Along the top and bottom of a dry cabinet's door runs a seal that keeps room air out, 600 lengths a year, each joined at square corners to upright lengths of the same section so that the loop is 431 mm wide outside. It holds on to the edge of a 5 mm clear pane, 429 mm wide, whose front has a rebate 1 mm deep and 6 mm wide and lies against a steel frame; measured from the pane's edge, the frame's rim is 2.5 mm outwards and the cabinet's opening begins 8.5 mm inwards. With the door shut, 5.5 mm remain between pane and cabinet, the door may bow by 0.9 mm, and the seal may push with no more than about 0.13 N/mm, at 15 to 35 °C and under washing with mild detergent.

The seal must follow a door that bows by 0.9 mm, yet push softly. A solid strip would be too stiff for that, so the working part is a hollow bulb, 8.5 mm across with a 1.2 mm wall. Shut, it is squeezed by 3 mm, or 35%, and where the door bows most by 25%. Its bore is 6.1 mm, so it still has about 3 mm to go before the walls meet.

A hook on the bulb grips the pane's edge without glue. Its lip is 1 mm thick and fills the rebate's depth, so the pane still lies flat on the frame. Free, the bulb ends 1 mm short of the cabinet's opening.

The section is constant, so it is extruded and sawn to length. I chose a thermoplastic rubber of 45 Shore A because its ends can be melted together. Both are cut at 45 degrees, and the fused corners leave no gap.

They would also shut in the bulb's air. Squeezed by 3 mm, the bore shrinks from 29 to about 22 mm², so with no way out the air's pressure would rise by about a third, or 0.03 N/mm². Over a flat some 5 mm wide that would add about 0.15 N/mm, more than the whole 0.13 N/mm allowed. So a 2 mm vent hole is punched at mid-length through the bulb's outer side, 4.25 mm behind the pane, where it opens to the room and not to the cabinet. The melted rubber may close the bore at a corner, so I ask the uprights' designer for the same 2 mm hole at the middle of each upright.

CAD program (CadQuery, mm):

```python
"""Long gasket."""

import math

import cadquery as cq

GASKET_W = 431
GASKET_WALL = 1
GASKET_GRIP = 6
BULB_D, BULB_WALL = 8.5, 1.2  # 45 Shore A; squeezed 25 to 35% as the door bows, with 95 N on the latch
VENT_D = 2  # lets the bulb's air out, which would otherwise stiffen it
WINDOW_T = 5


def gasket_section():
    """An e, drawn free: its hook grips the window's edge, its bulb meets the shell. x inward, y from the window's back."""
    r = BULB_D / 2
    d = r * math.sqrt(0.5)
    return (
        cq.Workplane("YZ")
        .moveTo(0, -r)
        .lineTo(0, WINDOW_T)
        .lineTo(GASKET_GRIP, WINDOW_T)
        .lineTo(GASKET_GRIP, WINDOW_T - GASKET_WALL)
        .lineTo(GASKET_WALL, WINDOW_T - GASKET_WALL)
        .lineTo(GASKET_WALL, 0)
        .lineTo(r, 0)
        .threePointArc((r + d, -r - d), (0, -r))
        .close()
        .moveTo(r, -r)
        .circle(r - BULB_WALL)
    )


length = GASKET_W

# both ends mitred at 45 degrees
mitre = (
    cq.Workplane("XY")
    .polyline([(-length / 2, 0), (length / 2, 0), (0, length / 2)])
    .close()
    .extrude(2 * BULB_D, both=True)
)

# vent at mid-length, from the bulb's outer side into its bore
vent = (
    cq.Workplane("ZX")
    .center(-BULB_D / 2, 0)
    .circle(VENT_D / 2)
    .extrude(BULB_D / 2, both=True)
)

result = gasket_section().extrude(length / 2, both=True).intersect(mitre).cut(vent)
```
